- Drives the valve pin of a hot runner gate: 1.9 kN closing, 1.7 kN opening, at 12 bar.
- Datum is the cylinder's floor. Bore 45 mm, head at 20.5 mm with a 28 mm hole, cover plate at 24 mm. Stroke 8 mm.
- Air must reach both piston faces at the end stops.
- Bought seal 40 x 2.5; guide band 44.85 by 42 by 4 mm.
- The rod runs down through a 15.1 mm band and a 15 x 2 O-ring in an 18.5 mm groove. The manifold's face lies 22 mm below datum.
- Inside the rod, a pin holder on M12 x 1 is set from above over 2 mm. Its tip is 9.8 mm across and 1.2 mm long, then 10.8 mm; it needs a lower stop.
- Above the holder comes a lock screw, M12 x 1, with a sealed head 13.8 mm across and 4 mm high, tightened to 5 N m.
- A key with prongs just under 3 mm wide must hold the piston during setting.
- Yearly need: 1,500.

Piston and rod are one piece, so no joint between them can work loose. It is turned from 42CrMo4 at 30 HRC; the rod is ground, hard chromed to 14.98 mm and polished for its seal.

The height between floor and head, less the stroke, leaves 12.5 mm: a 1 mm closing boss, an 11 mm piston and a 0.5 mm opening stop. The piston is 44.6 mm across, so its steel stays clear of the bore. The seal lies above the band, away from the heat.

The rod is hollow. A lip with a 10 mm hole at its end stops the holder's shoulder. In the thinnest ring, 14.4 over 12 mm, the pin's force gives 1,909 / 49.8 = 38 MPa, and the lock screw's preload adds to it. At the top, a smooth well 14 mm across and 7 mm deep takes the lock screw's seal.

Four notches, 3 mm wide, take the key. They run out under the opening stop, so closing air reaches the crown while the piston rests on the head.

The model, in CadQuery:

```python
"""Piston. It stands on its rod's end, at z = 0; when it is closed, the cylinder's floor lies at z = ROD_L, 21.5."""

import cadquery as cq

BORE_D = 45
ROD_D = 15
EDGE = 0.3
LEAD = 0.5
ROOT_R = 0.8
SEAL_LEAD_W, SEAL_LEAD_L = 0.4, 1.2  # a flat chamfer on edges that an O-ring passes on its way in
FREE_PLAY = 0.2
STEEL_PLAY = 0.4  # round piston and rod, so that only their guide bands touch
DISC_T = 2
PAD_H = 0.5
SHOULDER_Z = PAD_H + DISC_T
PISTON_GROOVE_D = 40.6
PISTON_GROOVE_W = 3.2
BAND_BORE_D = 42
BAND_W = 4
BAND_GROOVE_W = BAND_W + FREE_PLAY
SOCKET_DEPTH = 11  # of the hollow under the cylinder's floor
FLOOR_T = 8.5
FLOOR_Z = SOCKET_DEPTH + FLOOR_T
CHROME, ROD_UNDER = 0.01, 0.02  # the plating a side; the plated rod is so much under size, 15 f7
ROD_TRUE_D = ROD_D - ROD_UNDER - 2 * CHROME
ROD_L = SHOULDER_Z + FLOOR_Z - PAD_H  # closed, the rod's end stays 0.5 short of the manifold's face
ROD_MOUTH_D, LIP_T = 10, 1.2  # the lip inside the rod's end; the holder stops on it at the lowest setting
ROD_RELIEF_D, ROD_RELIEF_W = 14.4, 1.3  # run-out for the grinding wheel
BOSS_D, BOSS_H = 22, 1  # closing stop; keeps an air space under the piston
STOP_D, STOP_H = 34, 0.5  # opening stop; keeps an air space over the piston
PISTON_D, PISTON_T = BORE_D - STEEL_PLAY, 11
LOWER_LAND, UPPER_LAND = 1.4, 1.2  # under the band and above the seal
HUB_D, HUB_H = 26, 3.5
NOTCH_W, NOTCH_DEPTH, NOTCHES = 3, 4.5, 4  # for the pronged key that holds the piston while the pin is set
NOTCH_R, NOTCH_L = 10.5, 7  # from clear of the seal's bore out under the opening stop, for the closing air
THREAD_D, THREAD_PITCH = 12, 1  # setting thread M12 x 1
THREAD_CORE_D = THREAD_D - THREAD_PITCH
THREAD_LEAD = 0.7  # chamfer to under the thread's root
TAP_ROOM = 1.5 * THREAD_PITCH
TAP_TIP_Z = LIP_T + TAP_ROOM
WELL_D, WELL_DEPTH = 14, 7  # smooth bore for the lock screw's seal; the head clears its floor at every setting
UNDERSIDE_Z = ROD_L + BOSS_H
CROWN_Z = UNDERSIDE_Z + PISTON_T
STOP_Z = CROWN_Z + STOP_H
PISTON_L = CROWN_Z + HUB_H
BAND_GROOVE_Z = UNDERSIDE_Z + LOWER_LAND
PISTON_GROOVE_Z = CROWN_Z - UPPER_LAND - PISTON_GROOVE_W


def rim(piece, d, z):
    """The circular edges of diameter d at height z."""
    circles = piece.edges("%CIRCLE")
    return circles.filter(lambda e: abs(e.radius() - d / 2) < 1e-4 and abs(e.Center().z - z) < 1e-4)


def ring(inner_d, outer_d, z, width):
    """A plain ring that stands on z: what a groove takes away."""
    return cq.Workplane("XY").workplane(offset=z).circle(outer_d / 2).circle(inner_d / 2).extrude(width)


rod_r, well_z = ROD_TRUE_D / 2, PISTON_L - WELL_DEPTH
piston = (
    cq.Workplane("XZ")
    .polyline([
        (ROD_MOUTH_D / 2, 0), (rod_r - SEAL_LEAD_W, 0), (rod_r, SEAL_LEAD_L), (rod_r, ROD_L),
        (BOSS_D / 2, ROD_L), (BOSS_D / 2 + BOSS_H, UNDERSIDE_Z), (PISTON_D / 2, UNDERSIDE_Z),
        (PISTON_D / 2, CROWN_Z), (STOP_D / 2 + STOP_H, CROWN_Z), (STOP_D / 2, STOP_Z), (HUB_D / 2, STOP_Z), (HUB_D / 2, PISTON_L),
        (WELL_D / 2 + SEAL_LEAD_W, PISTON_L), (WELL_D / 2, PISTON_L - SEAL_LEAD_L), (WELL_D / 2, well_z),
        (THREAD_CORE_D / 2, well_z), (THREAD_CORE_D / 2, LIP_T), (ROD_MOUTH_D / 2, LIP_T),
    ])
    .close()
    .revolve(360, (0, 0), (0, 1))
)
piston = rim(piston, PISTON_D, UNDERSIDE_Z).add(rim(piston, ROD_MOUTH_D, 0)).chamfer(LEAD)
piston = rim(piston, PISTON_D, CROWN_Z).add(rim(piston, HUB_D, PISTON_L)).chamfer(EDGE)
piston = rim(piston, THREAD_CORE_D, well_z).chamfer(THREAD_LEAD)
piston = rim(piston, HUB_D, STOP_Z).fillet(ROOT_R)

thread = cq.Workplane("XY").workplane(offset=TAP_TIP_Z).circle(THREAD_D / 2).extrude(PISTON_L - TAP_TIP_Z)
notches = (
    cq.Workplane("XY")
    .workplane(offset=PISTON_L)
    .polarArray(NOTCH_R + NOTCH_L / 2, 0, 360, NOTCHES)
    .slot2D(NOTCH_L + NOTCH_W, NOTCH_W)
    .extrude(-NOTCH_DEPTH)
)
piston = (
    piston
    .cut(ring(ROD_RELIEF_D, ROD_D, ROD_L - ROD_RELIEF_W, ROD_RELIEF_W))
    .cut(ring(BAND_BORE_D, BORE_D, BAND_GROOVE_Z, BAND_GROOVE_W))
    .cut(ring(PISTON_GROOVE_D, BORE_D, PISTON_GROOVE_Z, PISTON_GROOVE_W))
    .cut(thread)
    .cut(notches)
)

result = piston
```
